Between a robot's shoulder motor and its strain wave gear sits this flange, which fixes both to the pedestal and keeps the gear's grease in. Heights count from the motor's face, which is level with the pedestal's seat. The seat is a 134 mm bore with eight M5 threads on a 120 mm circle and a 4 mm dowel at radius 60. The motor below has a 50 mm spigot, four screw holes on a 70 mm circle and a 1.5 mm O-ring round the spigot. The gear's fixed ring, 85 mm across, sits at height 10 with sixteen M4 threads on a 77 mm circle and a loose 3 mm pin. The arm turns past at height 13 outside radius 55; inside that, the gear's turning ring starts at height 22. Peak torque is 137 N m. A 5 mm gauge pin enters at radius 62. We build 1,000 a year.

Motor and gear must share one axis, so their seats belong on one turned piece. I take 6061-T6 bar, turned, drilled and left bare, because the arm is earthed through it.

The body is 12 mm thick, which leaves 1 mm under the passing arm. The M5 heads are sunk 5.5 mm so that they stay below that face. A collar that stands 4 mm above the seat of the gear's ring centres it, and a 50 mm bore takes the motor's spigot. A step 54 mm wide and 1.15 mm deep squeezes the O-ring.

The sixteen M4 screws come from the motor's side, with heads sunk 4.5 mm. At 6 kN each and a friction of 0.15 they hold 554 N m, four times the peak, so the 3 mm pin only clocks the ring. The motor's four threads are blind, 6.2 mm deep, because a through hole would let grease out.

The part in build123d (millimetres):

```python
"""Shoulder flange."""

import functools
import math
from build123d import *

PITCH = {3: 0.5, 4: 0.7, 5: 0.8, 6: 1, 8: 1.25, 22: 1.5, 32: 1.5}
CLEAR = {3: 3.4, 4: 4.5, 5: 5.5, 6: 6.6, 8: 9}
COUNTERBORE = {3: 6, 4: 8, 5: 10}
DRILL_POINT = 140
FIT = 0.04  # comes off every spigot
LEAD_IN = 0.5
DOWEL = 4
DOWEL_PRESS = 0.02


def polar(radius, angle):
    return radius * math.cos(math.radians(angle)), radius * math.sin(math.radians(angle))


def circle_of(diameter, count, start=0, x=0):
    """Evenly spaced places on a bolt circle about (x, 0)."""
    return [(x + u, v) for u, v in (polar(diameter / 2, start + 360 * k / count) for k in range(count))]


BIG_MOTOR = dict(frame=60, flange=7, spigot=50, spigot_high=3, circle=70, screws=4, shaft=14, shaft_long=30, shoulder=17, shoulder_high=4, rotor=30, corner=78,
                 key_from=8, end_thread=5, washer=(19, 3))
SHOULDER_GEAR = dict(size=25, ratio=80, spline=85, outer=110, long=36, teeth=63, thread=4, inner_circle=77, outer_circle=102, outer_screws=16, inner_seal=66, outer_seal=90)
SPLINE_SCREWS, SPLINE_START = 16, 11.25
SEAL_DEEP = 1.15
FLANGE_THICK, GEAR_SEAT, MOTOR_SEAL_DIA, MOTOR_THREAD = 12, 10, 54, 6.2  # the motor's threads are blind, so that no grease gets out by them
PILOT_DEEP, PILOT_WALL = 4, 4  # the collar that centres the circular spline
GEAR_PIN = 3
SHOULDER_FLANGE_DIA, SHOULDER_FLANGE_PLAY, SHOULDER_FLANGE_CIRCLE, SHOULDER_FLANGE_SCREWS, SHOULDER_SCREW_SUNK = 134, 0.1, 120, 8, 5.5
SHOULDER_FLANGE_HOLES = circle_of(SHOULDER_FLANGE_CIRCLE, SHOULDER_FLANGE_SCREWS, 22.5)
SHOULDER_DOWEL = (-SHOULDER_FLANGE_CIRCLE / 2, 0)
ZERO_PIN = 5
SHOULDER_ZERO_RADIUS = 62
FLANGE_ZERO = (SHOULDER_ZERO_RADIUS, 0)
UP = (Align.CENTER, Align.CENTER, Align.MIN)


def level(z):
    return Plane.XY.offset(z)


def under(z):
    """A face that looks down, for holes that go up."""
    return Plane(origin=(0, 0, z), x_dir=(1, 0, 0), z_dir=(0, 0, -1))


def on(plane, places):
    """Places given in x and y of the piece, on a face that looks up or down."""
    return [Pos(x, y) * plane.location for x, y in places]


def turned(*outline):
    """A solid of revolution about z from (diameter, z) corners."""
    with BuildPart() as solid:
        with BuildSketch(Plane.XZ):
            Polygon(*[(d / 2, z) for d, z in outline], align=None)
        revolve(axis=Axis.Z)
    return solid.part


def point_of(drill):
    return drill / 2 / math.tan(math.radians(DRILL_POINT / 2))


def drilled_depth(thread, depth):
    return depth + 3 * PITCH[thread]


@functools.cache
def tapped(thread, depth):
    """What tap and tap drill take out below z = 0."""
    drill, deep = thread - PITCH[thread], drilled_depth(thread, depth)
    return turned((0, 0), (thread, 0), (thread, -depth), (drill, -depth), (drill, -deep), (0, -deep - point_of(drill)))


def rod(diameter, z0, z1):
    with BuildPart() as solid:
        with Locations((0, 0, min(z0, z1))):
            Cylinder(diameter / 2, abs(z1 - z0), align=UP)
    return solid.part


def flange_outline(gear, diameter):
    """z = 0 is the motor's face, with its O-ring's step; the gear's circular spline sits in the recess on the other side."""
    c, motor, spline, top = LEAD_IN, BIG_MOTOR["spigot"], gear["spline"], GEAR_SEAT + PILOT_DEEP
    return [(MOTOR_SEAL_DIA, 0), (diameter - FIT - 2 * c, 0), (diameter - FIT, c), (diameter - FIT, FLANGE_THICK - c), (diameter - FIT - 2 * c, FLANGE_THICK),
            (spline + 2 * PILOT_WALL, FLANGE_THICK), (spline + 2 * PILOT_WALL, top), (spline + 2 * c, top), (spline, top - c), (spline, GEAR_SEAT),
            (motor, GEAR_SEAT), (motor, SEAL_DEEP + 0.3), (motor + 0.6, SEAL_DEEP), (MOTOR_SEAL_DIA, SEAL_DEEP)]


def motor_holes(motor, x=0):
    return circle_of(motor["circle"], motor["screws"], 45, x)


def spline_holes(gear):
    return circle_of(gear["inner_circle"], SPLINE_SCREWS, SPLINE_START)


def spline_pin(gear):
    return gear["inner_circle"] / 2, 0


def motor_flange(gear, diameter, dowel):
    thread = gear["thread"]
    with BuildPart() as flange:
        add(turned(*flange_outline(gear, diameter)))
        with Locations(on(under(0), motor_holes(BIG_MOTOR))):
            add(tapped(4, MOTOR_THREAD), mode=Mode.SUBTRACT)
        with Locations(spline_holes(gear)):
            add(rod(CLEAR[thread], 0, FLANGE_THICK), mode=Mode.SUBTRACT)
            add(rod(COUNTERBORE[thread], 0, thread + 0.5), mode=Mode.SUBTRACT)
        with Locations(spline_pin(gear)):
            Hole((GEAR_PIN - DOWEL_PRESS) / 2)
        with Locations(dowel):
            Hole((DOWEL + DOWEL_PRESS) / 2)
    return flange.part


with BuildPart() as flange:
    add(motor_flange(SHOULDER_GEAR, SHOULDER_FLANGE_DIA - SHOULDER_FLANGE_PLAY, SHOULDER_DOWEL))
    with Locations(FLANGE_ZERO):
        Hole(ZERO_PIN / 2)
    with Locations(on(level(FLANGE_THICK), SHOULDER_FLANGE_HOLES)):
        CounterBoreHole(CLEAR[5] / 2, COUNTERBORE[5] / 2, SHOULDER_SCREW_SUNK)

result = flange.part
```
